- Rigid connection from a switch terminal up to a fuse terminal, one in each of three phases: 630 A in free air, 445 A in the shut enclosure.
- Datum: the switch terminal's M10 axis and front face.
- The fuse terminal's M10 axis lies 173.5 mm higher up the wall, and its front face 32.5 mm nearer the wall.
- Sideways, the fuse axis is offset by -7.5, +7.5 and +22.5 mm in the three phases. One part should serve all three.
- Both terminals are bars 30 mm wide, with 11 mm holes and 15 mm of bar beyond the hole toward each other. Bolts are M10, washers 20 mm.
- Phases are spaced 65 mm at the switch and 80 mm at the fuses.
- The joints are bolted once and do not slide. The air is closed and warm.
- 6,000 a year.

The hole distances needed are √(173.5² + 7.5²) = 173.7 mm and √(173.5² + 22.5²) = 175.0 mm. A link with 174.3 mm centres misses either by about 0.65 mm. M10 bolts in 11 mm holes, in link and terminal, allow 1 mm at each end, so one part fits all three phases, turned slightly.

- **Section, 30 x 6 mm:** 630 / 180 = 3.5 A/mm². Copper bar is used at its full width, pierced and cropped without side scrap, then bent on a brake.
- **Step, 32.5 mm:** two bends of 35° with 8 mm inner radius leave both ends flat and parallel. The first lies 30 mm from the switch's hole, well past the terminal's end at 15 mm, so the joint closes flat.
- **Ends:** 12.5 mm beyond each hole carries the whole 20 mm washer.
- **Tin:** enough for joints that are bolted and never slide.

The model, in CadQuery:

```python
"""Link. Bar 30 x 6, stepped down from the switch's terminal to the fuse's tongue."""

from math import radians, tan
import cadquery as cq
from cadquery.selectors import NearestToPointSelector

M10_CLEAR = 11
BAR_W = 30
BAR_T = 6
CLIP_T = 3
CLIP_Z = 26
TONGUE_Z = CLIP_Z + CLIP_T
TERMINAL_Z = 61.5
LINK_END, LINK_BEND_AT, LINK_ANGLE, LINK_R = 12.5, 30, 35, 8
LINK_CENTRES = 174.3  # one length serves all three phases, within the play of the bolt holes
LINK_STEP = TERMINAL_Z - TONGUE_Z
LINK_LINE = [(-LINK_END, BAR_T / 2), (LINK_BEND_AT, BAR_T / 2), (LINK_BEND_AT + LINK_STEP / tan(radians(LINK_ANGLE)), BAR_T / 2 - LINK_STEP),
             (LINK_CENTRES + LINK_END, BAR_T / 2 - LINK_STEP)]

# the bar's two sides, mitred at the bends
mitre = BAR_T / 2 * tan(radians(LINK_ANGLE / 2))
shifts = (0, mitre, mitre, 0)
top = [(y + s, z + BAR_T / 2) for (y, z), s in zip(LINK_LINE, shifts)]
bottom = [(y - s, z - BAR_T / 2) for (y, z), s in zip(LINK_LINE, shifts)]

inner = NearestToPointSelector((0, *bottom[1])) + NearestToPointSelector((0, *top[2]))
outer = NearestToPointSelector((0, *top[1])) + NearestToPointSelector((0, *bottom[2]))

link = (
    cq.Workplane("YZ")
    .polyline(top + bottom[::-1])
    .close()
    .extrude(BAR_W / 2, both=True)
    .edges("|X").edges(inner).fillet(LINK_R)
    .edges("|X").edges(outer).fillet(LINK_R + BAR_T)
    .copyWorkplane(cq.Workplane("XY", origin=(0, 0, BAR_T)))
    .pushPoints([(0, 0), (0, LINK_CENTRES)])
    .hole(M10_CLEAR)
)

result = link
```
